Under a mower, the blade motor stands in an aluminium cup with its shaft pointing down through the floor. Spray can enter by the shaft opening and the screw holes, and it mustn't get past the motor into the cup.

Interfaces, all on the motor's axis:
- The motor's face is flat out to 56.2 mm. It rests on a round metal pad, 46 mm across and 1.2 mm high, on the cup's floor.
- That metal contact carries the motor's heat and must stay shut.
- The shaft opening and four M4 screws, on a 38 mm circle, all lie within the pad.
- Bosses on the cup's floor begin at 61 mm across.

The seal works round the pad, warm and wet, for the mower's life. 20,000 a year.

All the leaks lie inside the pad, so one flat ring round it closes them together. EPDM stands warmth, water and weather, and a ring of sheet is cut on a simple rule die.

The pad sets the gap at 1.2 mm. Sheet of 1.5 mm is squeezed by a fifth, enough to seal, while the metal faces still meet and pass the heat.

Rubber keeps its volume, so squeezing widens the ring. I make it 47 mm inside and 55 mm outside, 4 mm wide. Squeezed, it becomes 4 × 1.5 / 1.2 = 5 mm wide, about 0.5 mm more on each side. It then just reaches the pad and ends near 56 mm, still on the motor's flat face. Its area is 641 mm². At about 1 MPa the four screws share 640 N, which is little for M4.

The part in CadQuery (millimetres):

```python
"""Cutter gasket."""

import cadquery as cq

GASKET = 1.5
CUTTER_PAD = 46
CUTTER_D = 57

result = (
    cq.Workplane("XY")
    .circle((CUTTER_D - 2) / 2)
    .circle((CUTTER_PAD + 1) / 2)
    .extrude(GASKET)
)
```
